Design the floor of an air duct that runs through a load bank's cabinet from end to end. A fan blows through it over electric heaters.

Positions in mm: x inward from the outlet wall's outer face, y from the duct's centre line.

- The duct's side walls stand 720 apart inside. Each has a foot 20 wide, turned outward.
- Two bearers across the cabinet hold the duct up. They have M6 threads at x = 75 and 1,125, y = ±280, reached from inside the duct.
- The finished duct slides in through an outlet opening 770 wide. Its outlet end is flush with the datum; the inlet wall's inner face is at x = 1,198.5.
- Two rails at y = ±165, from x = 740 to 1,190, stand on the deck, are fixed to a partition at x = 740 and carry a 31.5 kg fan.
- Air is up to 200 Pa above the cabinet's pressure and 140 °C at the outlet.
- 200 a year.

This is a flat sheet, 1,196 x 760 x 1.2 mm, laser cut from galvanised steel with four holes. The side walls bring their own feet, so the deck needs no folds. Zinc protects it against damp outdoor air without a coat of paint in the hot end.

The width is 720 + 2 x 20 = 760 mm, which covers both feet for spot welding and leaves 5 mm a side in the outlet opening. The length brings one end flush with the outlet wall and stops the other 2.5 mm short of the inlet wall, so the duct slides home without striking it.

Thin sheet is enough because the upright side walls act as deep beams between the bearers. The fan puts 31.5 x 9.81 / 2 = 155 N on each rail, which passes it to the partition at one end and through the deck to a bearer near the other. The holes are 7 mm for M6 and lie clear of the rails, so the bolts can be turned from above.

The part in FreeCAD (millimetres):

```python
"""Duct deck. The origin is the middle of its upper face, 598 mm inward from the outlet wall's outer face; x points toward the outlet, against the brief's x."""

import FreeCAD as App
import Part
from FreeCAD import Vector

THIN = 1.2
CLEARANCE = {3: 3.2, 4: 4.5, 5: 5.5, 6: 7, 8: 9, 10: 10.5, 12: 13.5, 16: 17, 22: 22.5}
LENGTH = 1200
DUCT_L, DUCT_W, DUCT_FLANGE = 1196, 720, 20
DUCT_X = (LENGTH - DUCT_L) / 2
BEARER_X = 545
BEARER_FLANGE = 40
DUCT_BOLT_PITCH = 560


def grid(across, up, columns=2, rows=2):
    return [((i - (columns - 1) / 2) * across, (j - (rows - 1) / 2) * up) for j in range(rows) for i in range(columns)]


DUCT_BOLTS = grid(2 * BEARER_X - BEARER_FLANGE, DUCT_BOLT_PITCH)


def make_duct_top():
    width, height = DUCT_L, DUCT_W + 2 * DUCT_FLANGE
    return Part.makeBox(width, height, THIN, Vector(-width / 2, -height / 2, -THIN))


holes = [
    Part.makeCylinder(CLEARANCE[6] / 2, THIN + 2, Vector(x - DUCT_X, y, -THIN - 1))
    for x, y in DUCT_BOLTS
]

result = make_duct_top().cut(holes)
Part.show(result)
```
